- **What it does:** leads diesel through the deck of a fuel tank, from a dip tube below to a hose fitting above. One serves the supply, one the return.
- **Deck:** 5 mm mild steel with a 24.4 mm hole. Its top face is the datum.
- **Dip tube:** 16 mm outside, on the hole's axis. Its upper end stands 20 mm above the deck, and the boss alone must hold it.
- **Hose fitting:** G 1/2 to ISO 1179, with 13 mm of thread and a 24 mm hexagon. It seals on a flat face 40 mm above the deck.
- **Pressure:** 0.5 bar in the fuel line; the tank is air tested at 35 kPa.
- **Surroundings:** diesel inside, damp air outside.
- **Number:** 600 a year.

Everything here lies on one axis, so the boss is turned from S235 bar, which welds to the deck.

A spigot 24 mm in diameter and 4 mm long centres it in the deck's hole. The body above is 36 mm in diameter. That leaves 7.5 mm of wall round the thread, and a top face 34 mm across inside its chamfer, wide enough for the fitting's hexagon at 27.7 mm over its corners.

The lower bore is 16.1 mm, a gap of 0.05 mm all round the tube for silver brazing. It runs from the spigot's end to 20 mm above the deck, so it grips the tube over 24 mm.

Above that the bore opens for the thread, which is 16 mm deep for the fitting's 13. The fitting therefore seats on its face before it runs out of thread, and ends 7 mm above the tube. The thread begins 24 mm above the deck, away from the weld's heat.

The part in build123d (millimetres):

```python
"""Dip boss."""

from build123d import *

G_HALF, G_HALF_DRILL = 20.95, 19.15  # fuel ports to ISO 1179-1, sealed on their face
DIP_BOSS_D = 36
DIP_BOSS_L = 40
DIP_THREAD_L = 16
DIP_D = 16
DIP_SPIGOT_D, DIP_SPIGOT_L = 24, 4  # it locates the boss in the deck for welding
ADD = Mode.ADD
CUT = Mode.SUBTRACT
ALONG = {"X": (1, 0, 0), "Y": (0, 1, 0), "Z": (0, 0, 1)}


def across(axis, at):
    return {"X": Plane.YZ.offset(at), "Y": Plane.XZ.offset(-at), "Z": Plane.XY.offset(at)}[axis]


def outline(points, radius=0):
    """A polygon. A third number in a point rounds that corner; radius rounds them all."""
    with BuildSketch(mode=Mode.PRIVATE) as sketch:
        Polygon(*[p[:2] for p in points], align=None)
        for u, v, r in (p for p in points if len(p) > 2):
            fillet(sketch.vertices().sort_by_distance((u, v, 0))[0], r)
        if radius:
            fillet(sketch.vertices(), radius)
    return sketch.sketch


def push(sketch, axis, start, end, mode=ADD):
    """Extrudes a section along an axis."""
    extrude(across(axis, min(start, end)) * sketch, amount=abs(end - start), dir=ALONG[axis], mode=mode)


def boss(axis, start, end, diameter, places=((0, 0),), bore=0, mode=ADD):
    with BuildSketch(mode=Mode.PRIVATE) as sketch:
        with Locations(*places):
            Circle(diameter / 2)
            if bore:
                Circle(bore / 2, mode=CUT)
    push(sketch.sketch, axis, start, end, mode)


def holes(axis, start, end, diameter, places=((0, 0),)):
    boss(axis, start, end, diameter, places, mode=CUT)


def turned(profile, axis="Z", at=(0, 0, 0), radius=0, mode=ADD):
    """Revolves a profile of (radius, length along the axis)."""
    way, out = Vector(ALONG[axis]), Vector(ALONG["Y" if axis == "X" else "X"])
    revolve(Plane(origin=at, x_dir=out, z_dir=out.cross(way)) * outline(profile, radius), Axis(at, way), mode=mode)


def ring(outside, inside=None):
    """Revolves the wall between two profiles, both rising along z; without the second it is solid."""
    turned([*outside, *(inside or [(0, outside[0][1]), (0, outside[-1][1])])[::-1]])


def barrel(diameter, length, edge=1):
    """A turned profile with both edges broken; for a bore, edge is negative."""
    r = diameter / 2
    return [(r - edge, 0), (r, abs(edge)), (r, length - abs(edge)), (r - edge, length)]


DIP_BOSS = [(DIP_SPIGOT_D / 2, -DIP_SPIGOT_L), (DIP_SPIGOT_D / 2, 0), *barrel(DIP_BOSS_D, DIP_BOSS_L)]

with BuildPart() as socket:
    ring(DIP_BOSS, [(DIP_D / 2 + 0.05, z) for z in (-DIP_SPIGOT_L, DIP_BOSS_L)])
    holes("Z", DIP_BOSS_L / 2, DIP_BOSS_L, G_HALF_DRILL)
    holes("Z", DIP_BOSS_L - DIP_THREAD_L, DIP_BOSS_L, G_HALF)

result = socket.part
```
